An air cylinder closes each jaw of a sack gripper by pushing on this part, which is welded to the jaw. Origin: the jaw shaft's axis, jaw open, x outward, z up. The cylinder's fork has a 12 mm pin at x = −37.1, z = 87.4, a gap 12 mm wide, and 24 mm from pin to the gap's floor. The jaw is bent plate. Its top face runs level at z = 15.9 out to x = 44, turns down by 48° with a 13.8 mm outside radius, then goes straight for 60 mm before it widens.

Force at the pin is up to 1.57 kN at 8 bar, about square to the arm, at every grip. The jaw swings 47°. Its bend shouldn't have to carry the torque alone. Make 600 a year.

The fork's 12 mm gap sets the thickness: 9.53 mm plate leaves 2.5 mm of side play for weld errors. The shape is flat, so it is laser-cut from S355, and the pin's hole is drilled and reamed to 12 mm. The pin then presses on it with 1,570 / (12 × 9.53) = 14 MPa.

The eye has a 13 mm radius, which leaves 7 mm of metal round the hole and clears the gap's floor by 11 mm. From there the plate widens in two curves to a long foot. The foot starts above the shaft, follows the jaw's top face, goes round its bend with the same 13.8 mm radius, and runs 50 mm down the slope. So the weld ties both sides of the bend together. It stops short of where the jaw widens. The toe is only 4 mm high, so the stiffness fades out there and doesn't end at a step.

CAD program (CadQuery, mm):

```python
"""Jaw lever, drawn lying flat: from the shaft's axis x points outward, y is the height (z on the gripper), and the thickness runs along z."""

import math
import cadquery as cq


def sin(angle):
    return math.sin(math.radians(angle))


def cos(angle):
    return math.cos(math.radians(angle))


THIN = 4.76
PLATE = 9.53
THICK_BEND_RADIUS = 9
SHAFT_D = 22.225
TONGUE_BACK, TONGUE_OUT, TONGUE_TOP = 12, 44, SHAFT_D / 2 + THIN
JAW_SLOPE, JAW_BEND, JAW_NECK, JAW_UPPER, JAW_LOWER = 48, 56, 60, 105, 105
LEVER_ARM, LEVER_LEAN, LEVER_EYE, LEVER_FOOT = 95, 23, 13, 50  # its foot runs over the bend, and so far down the neck
JAW_RIB_NOSE = 4
LEVER_PIN = (-LEVER_ARM * sin(LEVER_LEAN), LEVER_ARM * cos(LEVER_LEAN))
RAM_PIN = 12
JAW_KNEE = (TONGUE_OUT + (JAW_NECK + JAW_UPPER) * cos(JAW_SLOPE), TONGUE_TOP - (JAW_NECK + JAW_UPPER) * sin(JAW_SLOPE))
JAW_TIP = (JAW_KNEE[0] + JAW_LOWER * cos(JAW_SLOPE + JAW_BEND), JAW_KNEE[1] - JAW_LOWER * sin(JAW_SLOPE + JAW_BEND))
JAW_CORNERS = [(-TONGUE_BACK, TONGUE_TOP), (TONGUE_OUT, TONGUE_TOP), JAW_KNEE, JAW_TIP]  # about its shaft, x outward, y up


def on_jaw(down, under=0):
    """A place so far down the jaw's upper face from its first corner, and so far under that face."""
    return cq.Vector(*JAW_CORNERS[1]) + cq.Vector(
        down * cos(JAW_SLOPE) - under * sin(JAW_SLOPE),
        -down * sin(JAW_SLOPE) - under * cos(JAW_SLOPE),
    )


pin, toe, heel = cq.Vector(*LEVER_PIN), on_jaw(LEVER_FOOT), cq.Vector(0, TONGUE_TOP)
rim, tip = cq.Vector(LEVER_EYE * sin(15), LEVER_EYE * cos(15)), on_jaw(LEVER_FOOT, -JAW_RIB_NOSE)
along = cq.Vector(rim.y, -rim.x)  # square to the rim, towards the foot
bend = on_jaw(0)

profile = (
    cq.Sketch()
    .segment(heel, bend)
    .segment(bend, toe)
    .segment(toe, tip)
    .edge(cq.Edge.makeTangentArc(pin + rim, along, tip))
    .arc(pin + rim, pin - along, pin - rim)
    .edge(cq.Edge.makeTangentArc(pin - rim, along, heel))
    .assemble()
    .push([LEVER_PIN])
    .circle(RAM_PIN / 2, mode="s")
    .reset()
)

result = (
    cq.Workplane("XY")
    .placeSketch(profile)
    .extrude(PLATE)
    .edges(cq.selectors.NearestToPointSelector((bend.x, bend.y, PLATE / 2)))
    .fillet(THICK_BEND_RADIUS + THIN)
)
```
